The left edge of the pedal tray needs an upright wall that guides the foot and carries a kick paddle. Zero is the tray's top, at its left edge, level with the paddle's middle. Sizes are inward, forward, up.

The wall runs from a corner piece, 113 behind, to the tray's front edge, 197 forward; the tray falls by 4° beyond 132. Bolts of M5 come up from below, 7 in, at 105, 57, 3 and −75. From 93 behind rearward, the console's body leaves 92 of height.

The paddle hangs on a 4 mm pin, 75 long, at 7 in, 76 up, by a lug 50 long and 9 high. Its back is 18 in, its lower edge 9 up, and it swings outward by 3.4°. Behind it go a spring (8 mm, 14 long as fitted) at 25 forward, 34 up, and a switch, 20 × 7 × 8 mm, at −20, 34 up, whose lead rises through the tray below it.

Kicks reach 200 N, up to 88 high. Disinfectant. 60 a year.

Pockets for pin, spring and switch, and a curved outline, at 60 a year: the wall is printed in PA12 and painted.

It is 14 mm thick. The paddle's back then stands 4 mm off its face, the spring sits in a pocket 10 mm deep and the switch in one 8 mm deep. The hinge pin lies in the middle of the thickness and goes in from the rear end, through a bore that passes the lug's pocket. Printing can leave that bore a few tenths tight, so an extra-long 4.1 mm drill clears it from the same end, 151 mm deep; after a 4 mm one the nylon closes in and the pin jams. Adhesive in the wall's bore, kept off the lug, holds the pin. A slot leads the switch's wires down to the tray.

The top rises to about 102 mm in front and drops to 88 mm at the rear, under the console's body. The foot of the inner face has a cove, but only as far as 132 forward: the last 63 mm, where the tray falls, keep a sharp corner that traps dirt, and the cove's toe ends in a step of 0.8 mm. A bead of silicone must fill both once the wall is bolted down.

A 200 N kick 88 mm up tips the wall over its outer edge, 7 mm from the bolts: 17.6 / 0.007 / 4 = 630 N a bolt. Steel nut plates in slots, 22 mm up, spread that over the nylon with under 4 MPa, and cannot turn.

The part in CadQuery (millimetres):

```python
"""Left tray wall, drawn in the console's frame: the brief's zero lies at (-220, -355, 68); x runs inward, y rearward, z up."""

import math
import cadquery as cq

CLEARANCE = {2: 2.4, 2.5: 2.9, 3: 3.4, 4: 4.5, 5: 5.5, 6: 6.6, 8: 9, 10: 11}
GLUE = 0.05
TRAY_Z = 63
TRAY_T = 5
TRAY_HALF = 220
TRAY_FRONT = -552
TRAY_TOP = TRAY_Z + TRAY_T
TRAY_LIP = (-487, 4)  # where the front falls away, and by how many degrees
NUT_SEAT, NUT_PLATES, NUT_PLATE_T = 22, {5: (20, 10), 6: (20, 16)}, 5  # NUT_PLATES: long and wide, by their thread
WALL_T = 14
WALL_END = -242
WALL_BOLT_YS = (-460, -412, -358, -280)
PADDLE_Y = -355
PADDLE_AXIS = (WALL_T / 2 - TRAY_HALF, 144)
PADDLE_SPRING = (PADDLE_Y - 25, 102)
PADDLE_SWITCH = (PADDLE_Y + 20, 102)


def block(x0, x1, y0, y1, z0, z1):
    return cq.Workplane("XY").box(x1 - x0, y1 - y0, z1 - z0, centered=False).translate((x0, y0, z0))


WALL_X = TRAY_HALF - WALL_T / 2
WALL_FACE = WALL_T - TRAY_HALF


def nut_pockets(body, points, m, floor, reach):
    """Holes for bolts from below, and slots that open toward the wall's outside, in which their nut plates can't turn."""
    wide, deep = (size / 2 + 0.2 for size in NUT_PLATES[m])
    body = body.cut(
        cq.Workplane("XY", origin=(0, 0, floor))
        .pushPoints(points)
        .circle(CLEARANCE[m] / 2)
        .extrude(NUT_SEAT + NUT_PLATE_T + 5)
    )
    seat = floor + NUT_SEAT
    for u, v in points:
        body = body.cut(block(u - reach, u + deep, v - wide, v + wide, seat, seat + NUT_PLATE_T + 0.4))
    return body


def tray_wall():
    face, (lip, fall) = WALL_FACE, TRAY_LIP
    front = TRAY_TOP - (lip - TRAY_FRONT) * math.tan(math.radians(fall))
    wall = (
        cq.Workplane("YZ", origin=(-TRAY_HALF, 0, 0))
        .polyline([
            (TRAY_FRONT + 2, front + 0.2),
            (lip, TRAY_TOP),
            (WALL_END, TRAY_TOP),
            (WALL_END, 156),
            (-282, 162),
            (-450, 170),
            (-482, 146),
            (-510, 138),
        ])
        .close()
        .extrude(WALL_T)
    )
    for y, z, radius in ((WALL_END, 156, 6), (-282, 162, 10), (-450, 170, 25), (-510, 138, 30)):
        wall = wall.edges(cq.selectors.NearestToPointSelector((-WALL_X, y, z))).fillet(radius)
    wall = wall.faces(">X").edges().filter(lambda e: e.Center().z > TRAY_TOP + 1).fillet(4)

    ledge = (
        cq.Workplane("XZ", origin=(0, lip, 0))
        .moveTo(face - 6, TRAY_TOP)
        .lineTo(face + 8, TRAY_TOP)
        .lineTo(face + 8, TRAY_TOP + 0.8)
        .lineTo(face + 0.3 + 7, TRAY_TOP + 0.8)
        .tangentArcPoint((-7, 7))
        .lineTo(face + 0.3, TRAY_TOP + 8)
        .lineTo(face - 6, TRAY_TOP + 8)
        .close()
        .extrude(lip - WALL_END)
    )
    return nut_pockets(wall.union(ledge), [(-WALL_X, y) for y in WALL_BOLT_YS], 5, TRAY_TOP, WALL_T)


face, (x, z) = WALL_FACE, PADDLE_AXIS
switch_y, switch_z = PADDLE_SWITCH

paddle_pocket = block(x - 5.5, face, PADDLE_Y - 25.3, PADDLE_Y + 25.3, z - 7, z + 7)
axle_hole = (
    cq.Workplane("XZ", origin=(0, PADDLE_Y - 38, 0))
    .moveTo(x, z)
    .circle((4 + GLUE) / 2)
    .extrude(PADDLE_Y - 38 - (WALL_END + 2))
)
spring_hole = cq.Workplane("YZ", origin=(face, 0, 0)).moveTo(*PADDLE_SPRING).circle(9 / 2).extrude(-10)
switch_pocket = block(face - 8, face, switch_y - 10.2, switch_y + 10.2, switch_z - 3.7, switch_z + 3.7)
wire_slot = block(-TRAY_HALF, face - 7, switch_y - 2, switch_y + 2, TRAY_TOP, switch_z + 3)

result = (
    tray_wall()
    .cut(paddle_pocket)
    .cut(axle_hole)
    .cut(spring_hole)
    .cut(switch_pocket)
    .cut(wire_slot)
)
```
